Two spring-loaded round holders carry the ends of rice rollers through slots in a steel wall. They move along the slots when sheet thickness is changed. Shut those slots against splashes, at every setting.

Datum: the swing arm's pivot, y rearward and z up, arm at its rear stop.
- Holders: 23.9 mm across, axes at (9, 49) and (17, 95). They swing forward together by 9.7° about the pivot, and slide 13 mm along their own axes by hand.
- Slots: 25.5 mm wide with round ends, following the two axes over that swing.
- Space: 3.3 mm between the wall's outer face and the arm's plate.
- A 9 mm pin head on the arm, at (54, 103), stands in the same space.

Starch, vinegar and wash water come through from the food side. There is no load beyond rubbing. 1,200 a year.

The cover has to move with the holders, so they carry it: two 24.2 mm holes fit round them with 0.15 mm of room a side, and the holders still slide through.

It is 3 mm thick in a 3.3 mm space. Wall and arm plate keep it in place without any fastener. Acetal slides dry on steel and takes up hardly any water. A flat outline like this is cut by laser from sheet.

The upper holder lies farther from the pivot and moves 16.3 mm, the lower one 8.4 mm. So the plate widens from 47 mm at the bottom to 64 mm at the top, over a length of 81 mm. Rounded 12 mm corners pass the pin head.

It covers both slots at both ends of the swing, even when it shifts on the holders by their 0.15 mm of play. That sets its upper rear corner. With the corner 2 mm farther in, the lap at the upper slot's rear end would be only 0.07 mm with the arm fully forward, and the play could leave 0.08 mm of the slot open. Where the corner stands, the lap there is 1.6 mm, and the rounded corner still passes the pin head by 2.3 mm. The smallest lap is at the upper slot's front end with the arm at its rear stop: 0.56 mm, or 0.41 mm with the play taken up. Both spots need a splash test.

The model, in FreeCAD:

```python
"""Splash plate. It keeps the roller holders' slots in the right wall shut.

The points below are the machine's (y, z). The plate is drawn from the arm's pivot, with x rearward, y up and z out from the wall.
"""

import FreeCAD as App
import Part
from FreeCAD import Vector
from math import atan2, cos, degrees, hypot, radians, sin


def toward(p, length, angle):
    return p[0] + length * cos(radians(angle)), p[1] + length * sin(radians(angle))


def bearing_of(p, q):
    return degrees(atan2(q[1] - p[1], q[0] - p[0]))


def apart(p, q):
    return hypot(q[0] - p[0], q[1] - p[1])


FRONT_UPPER, FRONT_LOWER = (129, 172), (121, 126)
FRONT_ROLLERS = (FRONT_LOWER, FRONT_UPPER)
PIVOT = (112, 77)
SWING = 9.7  # opens the lower rollers from 5 to 13
HOLDER_D = 24


def about(origin, points):
    return [Vector(p[0] - origin[0], p[1] - origin[1], 0) for p in points]


def swung(p, angle):
    return toward(PIVOT, apart(PIVOT, p), bearing_of(PIVOT, p) + angle)


SPLASH_PLATE_T = 3


def slot_cover(up, side, bore, t, rear=1):
    """It swings with the forming rollers, and reaches this far beyond their axes at every gap."""
    way = bearing_of(FRONT_LOWER, FRONT_UPPER)

    def corner(p, along, across):
        return toward(toward(p, along, way), across * (side + apart(p, swung(p, SWING))), way + 90)

    points = about(PIVOT, [
        corner(FRONT_LOWER, up[0], 1),
        corner(FRONT_LOWER, up[0], -1),
        corner(FRONT_UPPER, up[1], -rear),
        corner(FRONT_UPPER, up[1], 1),
    ])
    plate = Part.Face(Part.makePolygon(points + points[:1])).extrude(Vector(0, 0, t))
    plate = plate.makeFillet(12, [e for e in plate.Edges if e.BoundBox.ZLength > t / 2])
    holes = [Part.makeCylinder(bore / 2, t, p) for p in about(PIVOT, FRONT_ROLLERS)]
    return plate.cut(holes)


reach = HOLDER_D / 2 + 4

result = slot_cover((-1.15 * reach, reach), reach - 1, HOLDER_D + 0.2, SPLASH_PLATE_T, 1.044)  # so the upper rear corner laps its slot by more than the holders' play
Part.show(result)
```
